This cover closes the top of a robot's cast-iron gear case against dust and splashes, while the reducer's fixed neck comes up through it. With the reducer's axis and the case's machined top as datum, the opening is the tangent outline round three circles: radius 169 mm at (0, 0), 61 mm at (165, 15) and 57 mm at (148, 124); the rim outside it is at least 24 mm wide. The neck is 176 mm across and 14 mm high, with an O-ring centred 10 mm up, the turning arm passes 17 mm above the case, and an end stop stands 189 mm from the axis, at 150° from the x axis. Inside the opening, six M12 screw heads on a 212 mm circle round the neck stand 4 mm above the case. It carries no load but its seal, must come off for service, and is needed 1,500 times a year.

Only 17 mm lies between case and arm, so the cover has to be a shallow shell: 13.2 mm high over all, which with its gasket leaves 3 mm under the arm. Its outline is too wide and uneven for turning, and it needs a thick ring round the neck with thin walls elsewhere. A sand casting in A356 gives both, with a roof about 5 mm thick.

The ring is 8 mm high, from 6 to 14 mm above the case, and its upper 6 mm are bored to 176 H7, where the O-ring runs. That bore also centres the cover. Below it, a lead-in 2 mm long at 20° lets the O-ring enter uncut: it opens the bore to about 177.5 mm, while the O-ring measures 177 mm outside. A lead-in of 0.5 mm at 45° would open it to just 177 mm, and its edge could nick the O-ring. The long one still ends 2 mm below the O-ring's middle.

The rim is about 20 mm wide and presses a rubber gasket to 0.8 mm on the case. Ten M5 screws, about 125 mm apart on average, stand on spot faces in it. Gasket and O-ring both hold the cover down, so three M5 threads go through the rim for screws that jack it up. One alone would not be enough: it would lift one side, and the 6 mm bore would tilt and jam on the neck. The three stand about 120° apart round the neck, clear of the ten screws, and their screws are turned in step. The gasket's designer is asked for a 5.5 mm hole under each, so that the screws press on the iron and don't cut the rubber. The arm has to come off first, as the cover can rise only 3 mm under it.

The model, in FreeCAD:

```python
"""Gear cover. The z axis is the reducer's; z counts from the robot's foot, so the case's top is at 452."""

import math
import FreeCAD as App
import Part
from FreeCAD import Vector

STOCK = 2.5  # on the machined faces of castings
GASKET = 0.8
CLEARANCE = {3: 3.4, 4: 4.5, 5: 5.5, 6: 6.6, 8: 9, 10: 11, 12: 13.5}
COUNTERBORE = {3: 6.5, 4: 8, 5: 10, 6: 11, 8: 15, 10: 18, 12: 20}


def polar(radius, angle, about=(0, 0)):
    return about[0] + radius * math.cos(math.radians(angle)), about[1] + radius * math.sin(math.radians(angle))


def outline(level, circles, inset=0):
    """The belt laid anticlockwise round circles (a, b, radius)."""
    circles = [(a, b, r - inset) for a, b, r in circles]
    normals = [math.degrees(math.atan2(q[1] - p[1], q[0] - p[0]) - math.acos((p[2] - q[2]) / math.dist(p[:2], q[:2])))
               for p, q in zip(circles, circles[1:] + circles[:1])]

    def rim(circle, angle):
        return Vector(*polar(circle[2], angle, circle[:2]), level)

    edges = []
    for k, here in enumerate(circles):
        came, goes = normals[k - 1], normals[k]
        swept = (goes - came) % 360
        edges.append(Part.Arc(rim(here, came), rim(here, came + swept / 2), rim(here, goes)).toShape())
        edges.append(Part.LineSegment(rim(here, goes), rim(circles[(k + 1) % len(circles)], goes)).toShape())
    return Part.Wire(edges)


def prism(start, end, circles, draft, edge=0, inset=0):
    """An outline drawn out from start to end; it narrows by the draft, and edge rounds its far rim."""
    foot = outline(start, circles, inset)
    top = outline(end, circles, inset + abs(end - start) * math.tan(math.radians(draft)))
    solid = Part.makeLoft([foot, top], True, True)
    if edge:
        solid = solid.makeFillet(edge, [e for e in solid.Edges if abs(e.CenterOfMass.z - end) < 0.001])
    return solid


def flowing(rows, inset=0):
    """A ruled loft through rows of (level, circles)."""
    return Part.makeLoft([outline(level, circles, inset) for level, circles in rows], True, True)


def position_at(wire, share):
    """The point at a share of the wire's length."""
    distance = share * wire.Length
    for edge in wire.Edges:
        if distance <= edge.Length:
            return edge.valueAt(edge.getParameterByLength(distance))
        distance -= edge.Length


CASE_TOP = 452
J1_MOTOR_ANGLE = 40
J1_MODULE = 1.5
J1_WHEEL, J1_IDLER, J1_PINION = 108, 62, 25  # teeth
J1_IDLER_AT = polar(J1_MODULE * (J1_WHEEL + J1_IDLER) / 2, J1_MOTOR_ANGLE)
J1_MOTOR_AT = polar(J1_MODULE * (J1_IDLER + J1_PINION) / 2, J1_MOTOR_ANGLE, J1_IDLER_AT)
J1_NECK = 176
COVER_OUTLINE = [(0, 0, 188), (165, 15, 80), (*J1_MOTOR_AT, 76)]
COVER_CROWN, COVER_PAD = [(0, 0, 104), (128, 40, 40), (140, 112, 40)], [(142, -42, 24), (190, 8, 36), (190, 40, 36), (142, 48, 24)]
COVER_Z, COVER_RIM, COVER_TOP, COVER_LAND = CASE_TOP + GASKET, 458, 466, 19
COVER_OPENING = [(x, y, r - COVER_LAND) for x, y, r in COVER_OUTLINE]
COVER_LINE = outline(0, COVER_OUTLINE, COVER_LAND / 2)
COVER_BOLTS = [position_at(COVER_LINE, (k + 0.88) / 10) for k in (*range(9), -0.8)]
COVER_JACKS = [position_at(COVER_LINE, k) for k in (0.27, 0.577, 0.977)]  # screws in them, turned in step, lift the cover level off its gasket
COVER_SEAT = COVER_TOP - 8  # centres the cover on the reducer; the long lead-in lets the O-ring enter uncut
SEAT_LEAD_IN, SEAT_LEAD_ANGLE = 2, 20


def gear_cover_skin():
    skin = prism(COVER_Z - STOCK, COVER_RIM, COVER_OUTLINE, 3, 1.5)
    skin = skin.fuse(flowing([(COVER_RIM, COVER_OPENING), (COVER_TOP, COVER_CROWN)], -3)).removeSplitter()
    return skin.fuse(prism(COVER_RIM, COVER_TOP, COVER_PAD, 35, 3)).removeSplitter()


def gear_cover_room():
    room = flowing([(COVER_Z - 10, COVER_OPENING), (COVER_RIM - 5, COVER_OPENING), (COVER_TOP - 5, COVER_CROWN)], 1)
    room = room.fuse(prism(COVER_RIM - 6, COVER_TOP - 5, COVER_PAD, 25, inset=5)).removeSplitter()
    r, height = J1_NECK / 2 + 7, COVER_TOP - 1 - COVER_SEAT
    room = room.cut(Part.makeCone(r - height * math.tan(math.radians(10)), r, height, Vector(0, 0, COVER_SEAT)))
    return room.fuse(Part.makeCylinder(J1_NECK / 2 - STOCK, COVER_TOP + 5 - COVER_Z, Vector(0, 0, COVER_Z))).removeSplitter()


cover = gear_cover_skin().cut(gear_cover_room())

# Takes off all that stands below the gasket's face
cover = cover.cut(Part.makeBox(600, 600, 20, Vector(-300, -300, COVER_Z - 20)))

# The seat, with its lead-in
r = J1_NECK / 2
cover = cover.cut(Part.makeCone(r + SEAT_LEAD_IN * math.tan(math.radians(SEAT_LEAD_ANGLE)), r, SEAT_LEAD_IN, Vector(0, 0, COVER_SEAT)))
cover = cover.cut(Part.makeCylinder(r, COVER_TOP + 0.5 - COVER_SEAT - SEAT_LEAD_IN, Vector(0, 0, COVER_SEAT + SEAT_LEAD_IN)))

for p in COVER_BOLTS:
    cover = cover.cut(Part.makeCylinder(CLEARANCE[5] / 2, COVER_RIM - CASE_TOP, Vector(p.x, p.y, CASE_TOP)))
    cover = cover.cut(Part.makeCylinder(COUNTERBORE[5] / 2, 3, Vector(p.x, p.y, COVER_RIM - 1)))

for p in COVER_JACKS:
    cover = cover.cut(Part.makeCylinder(5 / 2, COVER_RIM - COVER_Z + 0.5, Vector(p.x, p.y, COVER_Z)))

result = cover.removeSplitter()
Part.show(result)
```
